Design the slide of a ball screw axis; 4,000 a year. Origin: screw axis, table middle; x along, z up.

- Top face z 25.5: M4 at x 0, ±21, y ±17; 2 mm pins at x −27, y ±17; 5 mm seats at (8.5, −17.4), (−8.5, 17.4).
- Carriage, 27 wide, 45.4 long, its middle at x 0: top z −9.5, M3, 3.5 deep, on 20 x 20, reference side y 13.5.
- Ball nut, 19 x 26, on a 10 mm screw that runs right through the slide: flange face x 52, four M3 on a 26.5 circle, 20° off horizontal.
- Body slot: 16.4 wide, z 12 to 16; body top z 16.5, sunk to z 16 within y ±12.9; cavity 37 wide from z −9.5 to 6.3, narrowing to 29 at z −13.5 and 10.3.
- A fixed strip, 25 wide, rises through the slide from z 16 to 23.2 in 33.5 mm arcs, over a loose bar 4 x 1.8. Deflectors at both ends have tenons 1.9 thick, 30.2 wide, at z 20.5. A cover 27.5 wide snaps in above.
- Magnets 4 x 2 at x −29, y ±17, z −4.25.
- Buffer contact x −40.

Loads: 600 N down, or 300 N sideways, on top; 190 N along.

The body's slotted top splits the slide into a table above and a carriage foot below, joined through the slot. One A380 die casting does this, with side slides and a core for the nut. The neck is 15 wide, 0.7 clear on each side, and 33 long, under the strip's arch.

The carriage screws enter through niches from the side, so the bridge above them needs 3.4 mm holes for the key, not holes for the 5.5 mm heads. I estimate 120 MPa there with 600 N on one end pair of threads, against 160 yield; it needs a test.

The foot's seat is milled with a shoulder 2 high for the carriage's reference side, and the nut's seat, 19.03, is bored from that shoulder, so nut and guide agree. The barrel round it is 24 across. A trunk runs back to x −40 to meet the buffer.

The table is 67.5 x 43.5, with an arched channel that stays 0.45 under the strip. End grooves take the deflectors' tenons, so their push does not reach the cover.

The model, in CadQuery:

```python
"""Slide."""

import cadquery as cq
from math import copysign, cos, radians, sin, tan

WIDTH, AXIS_Z = 45, 28.5
STOCK, LEAD_IN = 0.5, 0.4  # machining stock on castings; chamfer at bores and spigots
REAM_ROOM, PIN_LEAD = 0.5, 0.3  # drilled depth under a reamer; chamfer at pin holes
DRAFT = 1.5
CORE_DRAFT = 3
PITCH = {2: 0.4, 2.5: 0.45, 3: 0.5, 4: 0.7}
TAP_DRILL = {2: 1.6, 2.5: 2.05, 3: 2.5, 4: 3.3}
CLEAR = {2: 2.4, 2.5: 2.9, 3: 3.4, 4: 4.5}
SWITCH_GROOVE = (22, 26.5)
LAND_Z, LAND_HALF = 44.5, 12.9
RAIL_Z = 6
CARRIAGE_W = 27
CARRIAGE_Z = (3, 13)
CARRIAGE_GRID = 20
CARRIAGE_SCREWS = [(i * CARRIAGE_GRID / 2, j * CARRIAGE_GRID / 2) for i in (-1, 1) for j in (-1, 1)]
NUT_D = 19
NUT_L = 26
FLANGE_D = 33
NUT_PCD = 26.5
NUT_SCREWS = [(NUT_PCD / 2 * cos(radians(a)), NUT_PCD / 2 * sin(radians(a))) for a in (20, 160, 200, 340)]
WAVE_R, WAVE_ANGLE, WAVE_FLAT = 33.5, 26, 1
WAVE_H = 2 * WAVE_R * (1 - cos(radians(WAVE_ANGLE))) + WAVE_FLAT * sin(radians(WAVE_ANGLE))
TABLE_L, TABLE_W, TABLE_TOP, TABLE_CORNER, TABLE_BEVEL = 67.5, 43.5, 54 - AXIS_Z, (4.3, 5.5), 1.5
TABLE_UNDER, UNDER_DRAFT, CHANNEL_HALF = 17.6, 1, 13.8
LOAD_PITCH, LOAD_Y = 21, 17
LOAD_HOLES = [(i * LOAD_PITCH, j * LOAD_Y) for i in (-1, 0, 1) for j in (-1, 1)]
DOWEL_HOLES, DOWEL_D = [(-27, j * LOAD_Y) for j in (-1, 1)], 2
DOWEL_DEPTH = 4.5
SLEEVE_SEATS, SLEEVE_D, SLEEVE_DEPTH = [(j * 8.5, -j * 17.4) for j in (-1, 1)], 5, 1.3
SIDE_NOTCH_L, SIDE_NOTCH_DEPTH, SIDE_NOTCH_TOP, SIDE_NOTCH_R = 24, 1.2, 20.8, 4
CREST = LAND_Z - AXIS_Z + WAVE_H
BRIDGE_HALF, BRIDGE_GAP, NECK_HALF = 16.5, 0.45, 7.5
KEEL_GAP = 0.7  # the bridge is deepened to this much above the profile
TRUNK_END, TRUNK_HALF, TRUNK_Z, TUNNEL_R, TUNNEL_BOTTOM = -40, 9, (-8.5, 9.3), 5.8, -15
FOOT_Z, FOOT_SEAT, FOOT_L, FOOT_HALF = RAIL_Z + CARRIAGE_Z[1] - AXIS_Z, -4.5, 31, 15.5
SHOULDER_H = 2  # the foot's datum shoulder lies against the carriage's reference side, at +y
NICHE_W, NICHE_Y, KEY_WAY = 6.6, 7, 3.4  # the carriage screws go in from the side, and only their key passes through the bridge
BARREL_X, BARREL_D, EAR_L, EAR_HALF, NUT_FACE, NUT_THREAD = 23.4, 24, 10.5, 7.8, 52, 6
NUT_BORE, NUT_BORE_L = NUT_D + 0.03, NUT_L + 0.4
SWITCH_MAGNET, SWITCH_AT, SWITCH_Y = (4, 2), (-29, sum(SWITCH_GROOVE) / 2 - AXIS_Z), 17
BAR_W = 4
BAR_H = 1.8
DEFLECTOR_X, DEFLECTOR_T = 30.7, 3.6
TENON_Y, TENON_Z, TENON_T, TENON_PLAY, GROOVE_RUN_OUT = 15.1, 20.5, 2, 0.1, 4
GROOVE_X, GROOVE_Y = DEFLECTOR_X - DEFLECTOR_T / 2 + 1.2, TENON_Y + TENON_PLAY


def slope(degrees):
    return tan(radians(degrees))


def mirrored(half):
    """The whole outline from the half at positive x."""
    return [*half, *[(-x, y) for x, y in reversed(half) if x]]


def bar(points, plane, half):
    """A polygon extruded to both sides of its plane."""
    return cq.Workplane(plane).polyline(points).close().extrude(half, both=True)


def turned(points):
    """A polygon revolved about the screw's axis."""
    return cq.Workplane("XY").polyline(points).close().revolve(360, (0, 0, 0), (1, 0, 0))


def pad(x0, x1, y0, y1, height, draft, radius=0, plane="XY", origin=(0, 0, 0)):
    """A drafted block; a negative draft widens it."""
    wires = []
    for z in (0, height):
        grow = -abs(z) * slope(draft)
        edge = -radius if radius else grow
        section = (
            cq.Workplane(plane, origin=origin)
            .workplane(offset=z)
            .center((x0 + x1) / 2, (y0 + y1) / 2)
            .rect(x1 - x0 + 2 * edge, y1 - y0 + 2 * edge)
        )
        if radius:
            section = section.offset2D(radius + grow)
        wires.append(section.val())
    return cq.Workplane(obj=cq.Solid.makeLoft(wires))


def above(z):
    """All the room above a level."""
    return cq.Workplane("XY", origin=(0, 0, z)).rect(200, 200).extrude(100)


def drill_depth(size, thread):
    return round(thread + 1.5 * PITCH[size] + 0.1, 1)


def under_table(y):
    return TABLE_UNDER + abs(y) * slope(UNDER_DRAFT)


def slide_tunnel():
    """The room round the screw, open toward the carriage"""
    r, bottom, flare = TUNNEL_R, TUNNEL_BOTTOM, -TUNNEL_BOTTOM * slope(2)
    shaft = (
        cq.Workplane("XY")
        .sketch()
        .rect(2 * (BRIDGE_HALF - 2.6), 2 * (NECK_HALF - 2.6))
        .vertices()
        .fillet(1.5)
        .finalize()
        .extrude(TABLE_UNDER, taper=2)
    )
    return (
        cq.Workplane("YZ")
        .circle(r)
        .extrude(-2 * TRUNK_END, both=True)
        .union(bar([(-r - flare, bottom), (r + flare, bottom), (r, 0.2), (-r, 0.2)], "YZ", -2 * TRUNK_END))
        .intersect(bar([(TRUNK_END - 3, bottom), (BARREL_X - 1, bottom), (BARREL_X - 1.8, r + 1), (TRUNK_END - 2, r + 1)], "XZ", 2 * r))
        .union(shaft)
    )


def nut_core():
    """The cored bore for the ball nut"""
    r, floor = NUT_D / 2 - 0.3, NUT_FACE - NUT_BORE_L + 0.4
    return turned([(NUT_FACE + STOCK, 0), (NUT_FACE + STOCK, r), (floor, r - 0.5), (floor, TUNNEL_R + 0.1), (BARREL_X - 3, TUNNEL_R - 0.1), (BARREL_X - 3, 0)])


def slide_casting():
    a, b, top, face = TABLE_L / 2, TABLE_W / 2, TABLE_TOP + STOCK, NUT_FACE + STOCK

    bridge = (
        cq.Workplane("XZ", origin=(0, 0, CREST - WAVE_R))
        .circle(WAVE_R - BRIDGE_GAP)
        .extrude(b, both=True)
        .intersect(cq.Workplane("XY").box(2 * BRIDGE_HALF, 2 * TABLE_W, 4 * CREST))
        .cut(cq.Workplane("XY").box(BAR_W, 2 * TABLE_W, BAR_H).translate((0, 0, CREST - BAR_H / 2)))
    )
    channel = pad(-TABLE_L, TABLE_L, -CHANNEL_HALF, CHANNEL_HALF, 10, -DRAFT, origin=(0, 0, TABLE_UNDER)).cut(bridge)

    plan = mirrored([(a - TABLE_CORNER[0], -b), (a, TABLE_CORNER[1] - b), (a, b - TABLE_CORNER[1]), (a - TABLE_CORNER[0], b)])
    section = mirrored([(0, TABLE_UNDER), (b + 1, under_table(b + 1)), (b + 1, TABLE_TOP - TABLE_BEVEL - 1), (b - TABLE_BEVEL - 1, TABLE_TOP + 1)])
    table = (
        cq.Workplane("XY", origin=(0, 0, TABLE_UNDER))
        .placeSketch(cq.Sketch().polygon([*plan, plan[0]]).vertices().fillet(2))
        .extrude(top - TABLE_UNDER, taper=DRAFT)
        .intersect(bar(section, "YZ", TABLE_L))
        .cut(channel)
    )

    ears = (
        pad(face - EAR_L, face + 1, -EAR_HALF, EAR_HALF, FLANGE_D / 2, DRAFT, plane="XZ")
        .mirror("XZ", union=True)
        .intersect(cq.Workplane("YZ").circle(FLANGE_D / 2).extrude(face))
    )

    land, rim = LAND_Z - AXIS_Z + KEEL_GAP, WIDTH - AXIS_Z + KEEL_GAP
    section = mirrored([(NECK_HALF, land), (LAND_HALF - 0.8, land + 0.1), (LAND_HALF, rim), (LOAD_Y - 1, rim + 0.1), (LOAD_Y + 1, under_table(LOAD_Y + 1) + 0.2)])
    keel = bar(section, "YZ", BRIDGE_HALF)

    shoulder = pad(0.5 - FOOT_L / 2, FOOT_L / 2 - 0.5, CARRIAGE_W / 2 - STOCK, FOOT_HALF, STOCK - SHOULDER_H, CORE_DRAFT, origin=(0, 0, FOOT_Z - STOCK))
    foot = (
        pad(-FOOT_L / 2, FOOT_L / 2, FOOT_Z - 2, FOOT_SEAT + 0.7, FOOT_HALF, DRAFT, plane="XZ")
        .mirror("XZ", union=True)
        .intersect(above(FOOT_Z - STOCK))
        .union(shoulder)
    )

    slide = table.union(keel).union(foot)
    # Neck, trunk, rib and nut barrel
    for x0, x1, z0, z1, half in ((-BRIDGE_HALF + 0.05, BRIDGE_HALF - 0.05, 0, TABLE_UNDER + 0.6, NECK_HALF),
                                 (TRUNK_END, BARREL_X + 1.5, *TRUNK_Z, TRUNK_HALF),
                                 (-1.7, 1.7, FOOT_SEAT - 1, TRUNK_Z[1] - 1, CARRIAGE_W / 2 - 1)):
        slide = slide.union(pad(x0, x1, z0, z1, half, DRAFT, plane="XZ").mirror("XZ", union=True))
    slide = slide.union(turned([(BARREL_X - 0.4, 0), (BARREL_X, BARREL_D / 2 - 1), (BARREL_X + 1, BARREL_D / 2), (face, BARREL_D / 2), (face, 0)]))
    slide = slide.union(ears)

    magnet_r, magnet_depth = (SWITCH_MAGNET[0] + 0.3) / 2, SWITCH_MAGNET[1]
    for s in (-1, 1):
        out = cq.Vector(0, s, 0)
        boss = cq.Solid.makeCone(7.6 / 2, 7.6 / 2 - SWITCH_Y * slope(DRAFT), SWITCH_Y, cq.Vector(SWITCH_AT[0], 0, SWITCH_AT[1]), out)
        pocket = cq.Solid.makeCone(
            magnet_r - magnet_depth * slope(CORE_DRAFT), magnet_r, magnet_depth,
            cq.Vector(SWITCH_AT[0], s * (SWITCH_Y - magnet_depth), SWITCH_AT[1]), out,
        )
        slide = slide.union(cq.Workplane(obj=boss)).cut(cq.Workplane(obj=pocket))

    slide = slide.cut(slide_tunnel()).cut(nut_core())
    for x, y in CARRIAGE_SCREWS:  # the niches' floors are the screws' seats, and have no draft
        niche = pad(
            x - NICHE_W / 2, x + NICHE_W / 2, FOOT_SEAT - 1, TRUNK_Z[1] + 1,
            -copysign(FOOT_HALF, y), -CORE_DRAFT, 0.8, "XZ", (0, copysign(NICHE_Y, y), 0),
        )
        slide = slide.cut(niche.intersect(above(FOOT_SEAT)))
    return slide


SIDE_NOTCH_Y = TABLE_W / 2 - SIDE_NOTCH_DEPTH + SIDE_NOTCH_R
SIDE_NOTCH_RUN = round(SIDE_NOTCH_L - 2 * (SIDE_NOTCH_R ** 2 - (SIDE_NOTCH_R - SIDE_NOTCH_DEPTH) ** 2) ** 0.5)

casting, r = slide_casting(), NUT_BORE / 2
side, low = CARRIAGE_W / 2, FOOT_Z - SHOULDER_H
seat = [(-TABLE_W, FOOT_Z), (side, FOOT_Z), (side, low + LEAD_IN), (side + LEAD_IN, low), (-TABLE_W, low)]
slide = (
    casting
    .cut(above(TABLE_TOP))
    .cut(cq.Workplane("YZ", origin=(NUT_FACE, 0, 0)).rect(100, 100).extrude(10))
    .cut(bar(seat, "YZ", FOOT_L / 2 + 1))
    .cut(turned([(NUT_FACE, 0), (NUT_FACE, r + LEAD_IN), (NUT_FACE - LEAD_IN, r), (NUT_FACE - NUT_BORE_L, r), (NUT_FACE - NUT_BORE_L, 0)]))
)
slide = (
    slide.copyWorkplane(cq.Workplane("YZ", origin=(NUT_FACE, 0, 0)))
    .pushPoints(NUT_SCREWS).hole(3, NUT_THREAD)
    .pushPoints(NUT_SCREWS).hole(TAP_DRILL[3], drill_depth(3, NUT_THREAD))
)
slide = (
    slide.copyWorkplane(cq.Workplane("XY", origin=(0, 0, TABLE_TOP)))
    .pushPoints(LOAD_HOLES).hole(4, TABLE_TOP - TABLE_UNDER)
    .pushPoints(DOWEL_HOLES).hole(DOWEL_D, DOWEL_DEPTH)
    .pushPoints(DOWEL_HOLES).hole(round(DOWEL_D - 0.2, 1), DOWEL_DEPTH + REAM_ROOM)
    .pushPoints(SLEEVE_SEATS).hole(SLEEVE_D, SLEEVE_DEPTH)
    .pushPoints(CARRIAGE_SCREWS).hole(KEY_WAY, TABLE_TOP - TABLE_UNDER)
    .pushPoints(CARRIAGE_SCREWS).hole(CLEAR[3], TABLE_TOP - FOOT_Z)
)
for x, y in DOWEL_HOLES:
    lead = cq.Solid.makeCone(DOWEL_D / 2, DOWEL_D / 2 + PIN_LEAD, PIN_LEAD, cq.Vector(x, y, TABLE_TOP - PIN_LEAD), cq.Vector(0, 0, 1))
    slide = slide.cut(cq.Workplane(obj=lead))

slide = slide.cut(
    cq.Workplane("XY", origin=(0, 0, SIDE_NOTCH_TOP))
    .pushPoints([(0, -SIDE_NOTCH_Y), (0, SIDE_NOTCH_Y)])
    .slot2D(SIDE_NOTCH_RUN + 2 * SIDE_NOTCH_R, 2 * SIDE_NOTCH_R)
    .extrude(TABLE_UNDER - SIDE_NOTCH_TOP)
)
groove_start = GROOVE_X - GROOVE_RUN_OUT
for way in (-1, 1):  # the deflectors' grooves
    slide = slide.cut(
        cq.Workplane("XY")
        .box(TABLE_L - groove_start, 2 * GROOVE_Y, TENON_T)
        .edges("|Z")
        .fillet(GROOVE_RUN_OUT)
        .translate((way * (groove_start + TABLE_L) / 2, 0, TENON_Z))
    )

result = slide
```
